Four of these isolate a quadcopter's 4.5 g flight board, with its gyro, from rotors that shake the frame at up to 750 Hz; that makes 80,000 a year. Each sits round a plastic post, 2.8 mm thick at its ledge and 2.7 mm at the top, and in a 3.7 mm round notch of the 1 mm board that opens to the edge through a 3 mm mouth. Between the ledge below and a 4.6 mm wide canopy foot above there is 3.8 mm, with the board to lie midway, and a crash puts about 2 N on each mount.

The board must touch neither post, ledge nor foot, so soft material has to lie on every side of it. A round profile with two flanges and a waist does this in one piece of pressed silicone.

The 1 mm groove takes the board. Each flange is moulded 1.6 mm thick for a space of 1.4 mm, so closing the canopy squeezes it by 0.2 mm and takes up all play. At 4.7 mm across, the flanges overlap the notch's round edge by 0.5 mm.

The waist is 3.8 mm, slightly over the notch, and squeezes through the narrower mouth, which then keeps it in. A 2.6 mm bore grips the post. Once fitted, that leaves just under 0.5 mm of rubber between post and board. The mould parts round the upper flange; the lower one is soft enough to strip out of the core. Outer corners are rounded by 0.5 mm.

Alone, the mount does not isolate the gyro from the rotors' own shaking. In silicone of 40 Shore A, the two flanges and the sheared waist each give roughly 12 N/mm, so four mounts hold the 4.5 g board with about 97 N/mm and it resonates near 740 Hz. Isolation starts only at 1.4 times that, about 1,040 Hz, against the rotors' 750 Hz. Rubber of 20 Shore A would merely bring the resonance down to about 490 Hz, still within their range. The flight board's designer is therefore asked to give its flight controller notch filters on the gyro's signal that follow each rotor's speed up to 750 Hz, which the board's motor controllers track anyway. The board still shakes, but the filters take shaking at those speeds out of the signal that steers the aircraft.

CAD program (CadQuery, mm):

```python
"""Grommet."""

import cadquery as cq

BOARD_T = 1
GROMMET_D, GROMMET_FLANGE = 4.7, 1.4  # as fitted
GROMMET_SQUEEZE, GROMMET_BORE, GROMMET_WAIST = 0.2, 2.6, 3.8  # as moulded: each flange is this much thicker
GROMMET_H = BOARD_T + 2 * GROMMET_FLANGE

groove = (
    cq.Workplane("XY")
    .workplane(offset=GROMMET_FLANGE + GROMMET_SQUEEZE)
    .circle(GROMMET_D)
    .circle(GROMMET_WAIST / 2)
    .extrude(BOARD_T)
)

grommet = (
    cq.Workplane("XY")
    .circle(GROMMET_D / 2)
    .extrude(GROMMET_H + 2 * GROMMET_SQUEEZE)
    .edges("%CIRCLE")
    .fillet(0.5)
    .faces(">Z")
    .workplane(origin=(0, 0, 0))
    .hole(GROMMET_BORE)
    .cut(groove)
)

result = grommet
```
